This handle of a pipe-ring crimper carries the wear adjuster. From the 9 mm centre pivot (x outward, y toward the hand), an adjuster pin crosses it at (27, 1.08). The pin has an octagonal front head, 9.94 mm across flats and up to 0.1 mm over, and a 7.94 mm rear stub. It must lock in four positions 45° apart, the first 56° from x toward the hand. A jaw tail 9 mm thick pushes the pin inward with 13.7 kN, which both ends should share. At the centre pivot this handle turns between the left handle's walls, 15.6 mm apart. The handles stop against each other at x = 0, y = 49. A push-on grip fits a shank 15 mm thick, its back at x = 40.5 and its inner edge tapering at 4.2° to x = 33.75 at y = 234, with 0.7 mm catches from y = 149, 161 and 173. The hand pushes with 350 N at y = 211. Yearly need: 20,000.

A channel folded from 2.5 mm C45 sheet, 10 mm wide inside, takes the tail and fits between the left handle's walls with 0.3 mm a side. It is stamped in a progressive die and hardened to 42 HRC.

The front wall has an octagonal hole, so the pin's setting is held by flats. It is broached 10.15 mm across, because a head 0.1 mm over size must still go in. That room would let the rear wall take the load first, so I move the hole's centre 0.075 mm outward. On the loaded side the nominal head then has 0.03 mm of gap, the same as the stub in its 8 mm hole, and both walls work together. The two holes are made in one jig.

Four ticks, 0.2 mm deep, mark the settings. The stop is a round lobe with a 4.5 mm cross hole, where a screw and spacer brace the walls. Barbs on the walls' free edges hold the grip.

The part in CadQuery (millimetres):

```python
"""Right handle. The centre pivot is at (0, -53) here, and y points away from the hand."""

from math import acos, atan2, cos, dist, radians, sin, tan
import cadquery as cq

EAR_X = 27
TAIL_Y = -54
PIVOT_D = 9
PAST_CENTRE = 1  # keeps the tool shut
CENTRE_Y = TAIL_Y + PAST_CENTRE
DIAL_SIDES, SETTINGS, FIRST_MARK = 8, 4, -56
DIAL_STEP = 360 / DIAL_SIDES
THROW_Y = 0.2 * sin(radians(180 - DIAL_STEP / 2))  # of the journal at the first mark
DIAL_AF = 10
STUB_D = 8
INDEX_EASE = 0.15  # more room for the headed flats in the index hole, all of it on the side that carries no load
TICK_AT = 8.5
TICK_L = 2
MARK_W = 0.8
MARK_DEPTH = 0.2
DIAL_AT = cq.Vector(EAR_X, TAIL_Y - THROW_Y, 0)
INDEX_AT, INDEX_AF = DIAL_AT + cq.Vector(INDEX_EASE / 2, 0, 0), DIAL_AF + INDEX_EASE
JAW_T = 14
SHEET, BEND_R, INSIDE = 2.5, 3.75, 10  # the channel has room for a tail as forged
WALL_Z = INSIDE / 2 + SHEET
SPINE_X, SHOULDER_Y, TAIL_EAR_R, CENTRE_EAR_R, NECK_X, NECK_R = 40.5, -65, 9, 8.5, 36.5, 2.5
FOLD_X = SPINE_X - SHEET - BEND_R
SHANK_END, SHANK_X, SHANK_TAPER = -287, 33.75, 4.2  # the steel runs on under the whole hand
BARBS, BARB_H, BARB_L = (-202, -214, -226), 0.7, 4  # teeth on the shank's edges that keep the grip on
LOBE_Y, LOBE_R, LOBE_HOLE_X, LOBE_HOLE = -102, 9.5, 6.5, 4.5


def shank_edge(y):
    return SHANK_X - (y - SHANK_END) * tan(radians(SHANK_TAPER))


HANDLE = [(SHANK_X, SHANK_END, 0), (SPINE_X, SHANK_END, 0), (SPINE_X, SHOULDER_Y, 0), (NECK_X, SHOULDER_Y + NECK_R, -NECK_R),
          (EAR_X, TAIL_Y, TAIL_EAR_R), (13.5, -32.5, -15.5), (0, CENTRE_Y, CENTRE_EAR_R), (-18, -84, -26.5), (-1, -82.5, -9.5),
          (LOBE_R, LOBE_Y, LOBE_R), (-15, -143, -38),
          *[p for y in BARBS for p in ((shank_edge(y), y, 0), (shank_edge(y) - BARB_H, y, 0), (shank_edge(y - BARB_L), y - BARB_L, 0))]]


def outline(rounds, z=0):
    """A closed wire of arcs and the straight lines that touch them, from a sharp corner."""
    wire = cq.Workplane("XY", origin=(0, 0, z)).moveTo(*rounds[0][:2])
    for (x0, y0, r0), (x1, y1, r1) in zip(rounds, rounds[1:] + rounds[:1]):
        a = atan2(y1 - y0, x1 - x0) - acos((r0 - r1) / dist((x0, y0), (x1, y1)))
        if r0:
            wire = wire.tangentArcPoint((x0 + r0 * cos(a), y0 + r0 * sin(a)), relative=False)
        wire = wire.lineTo(x1 + r1 * cos(a), y1 + r1 * sin(a))
    return wire.close()


def handle_wall():
    """The front wall, from the fold to the ears."""
    spine = cq.Workplane("XY", origin=(FOLD_X, SHOULDER_Y + NECK_R + SHANK_END, 0)).box(
        SPINE_X, -SHANK_END, JAW_T, centered=False
    )
    return outline(HANDLE, INSIDE / 2).extrude(SHEET).cut(spine)


def folded():
    """A handle's U, with the holes that both handles have."""
    wall = handle_wall()
    bend_z = INSIDE / 2 - BEND_R
    outer_r = BEND_R + SHEET
    outer_mid, inner_mid = outer_r * sin(radians(45)), BEND_R * sin(radians(45))
    fold = (
        cq.Workplane("XZ", origin=(0, SHOULDER_Y + NECK_R, 0))
        .moveTo(FOLD_X, WALL_Z)
        .threePointArc((FOLD_X + outer_mid, bend_z + outer_mid), (SPINE_X, bend_z))
        .lineTo(SPINE_X, -bend_z)
        .threePointArc((FOLD_X + outer_mid, -bend_z - outer_mid), (FOLD_X, -WALL_Z))
        .lineTo(FOLD_X, -INSIDE / 2)
        .threePointArc((FOLD_X + inner_mid, -bend_z - inner_mid), (SPINE_X - SHEET, -bend_z))
        .lineTo(SPINE_X - SHEET, bend_z)
        .threePointArc((FOLD_X + inner_mid, bend_z + inner_mid), (FOLD_X, INSIDE / 2))
        .close()
        .extrude(-SHANK_END)
        .intersect(outline(HANDLE).extrude(JAW_T, both=True))
    )
    return (
        fold.union(wall)
        .union(wall.mirror("XY"))
        .copyWorkplane(cq.Workplane("XY", origin=(0, 0, WALL_Z)))
        .moveTo(0, CENTRE_Y)
        .hole(PIVOT_D)
        .moveTo(LOBE_HOLE_X, LOBE_Y)
        .hole(LOBE_HOLE)
    )


def index(flats, mark):
    """The dial's polygon, with a corner at the mark."""
    return (
        cq.Workplane("XY", origin=INDEX_AT.toTuple())
        .transformed(rotate=(0, 0, mark))
        .polygon(DIAL_SIDES, flats / cos(radians(DIAL_STEP / 2)))
    )


channel = folded()
ticks = (
    cq.Workplane("XY", origin=(DIAL_AT.x, DIAL_AT.y, WALL_Z))
    .polarArray(TICK_AT, FIRST_MARK, -DIAL_STEP, SETTINGS, fill=False)
    .rect(TICK_L, MARK_W)
    .extrude(-MARK_DEPTH)
)

result = (
    channel.moveTo(DIAL_AT.x, DIAL_AT.y)
    .hole(STUB_D)
    .cut(index(INDEX_AF, FIRST_MARK).extrude(WALL_Z))
    .cut(ticks)
)
```
